The robot backs onto its charging dock, where two sprung fingers press on two of these, one above the other at 20 mm pitch. Each passes 5 A at 24 V. The robot may stop up to 20 mm to either side, so the finger can land, and slide, anywhere in that range. Measured from the middle of the piece, M3 screws with flat conical heads, 6.72 mm across, hold it on an insulating block at x = ±32. Behind one of them a brass sleeve, 6 mm outside, presses on its back and takes the current away. The outer face must lie flush with the robot's 3 mm rear wall. Indoors, but with disinfectant mist about. We need 240 a year.

The finger needs a smooth, flat track. Between the two screw heads the face is clear to 28.6 mm each side of the middle, which covers the 20 mm of parking error with 8.6 mm over.

I use C260 brass, 3 mm thick to finish flush with the wall. At 12 mm wide its section is 36 mm², far more than 5 A needs; the width is there for the finger and the screw heads. Two strips at 20 mm pitch keep 8 mm apart.

The length is 80 mm, which leaves 8 mm beyond each screw. The countersinks are 6.8 mm across, so the heads sit just below the face and can't catch the finger. The strip is laser-cut with 2 mm corners, countersunk, then nickel-plated to keep the contact face from tarnishing in the mist.

The model, in CadQuery:

```python
"""Charge contact."""

import cadquery as cq

CLEAR = {3: 3.4, 4: 4.5, 5: 5.5, 6: 6.6}
SINK = {3: 6.8, 4: 9.0}  # countersinks for ISO 10642


def pair(x, y):
    return [(x, y), (-x, y)]


CONTACT = (80, 12, 3)
CONTACT_SCREW_X = 32

strip = (
    cq.Workplane("XY")
    .box(*CONTACT, centered=(True, True, False))
    .edges("|Z")
    .fillet(2)
    .faces(">Z")
    .workplane(origin=(0, 0, CONTACT[2]))
    .pushPoints(pair(CONTACT_SCREW_X, 0))
    .cskHole(CLEAR[3], SINK[3], 90)
)

result = strip
```
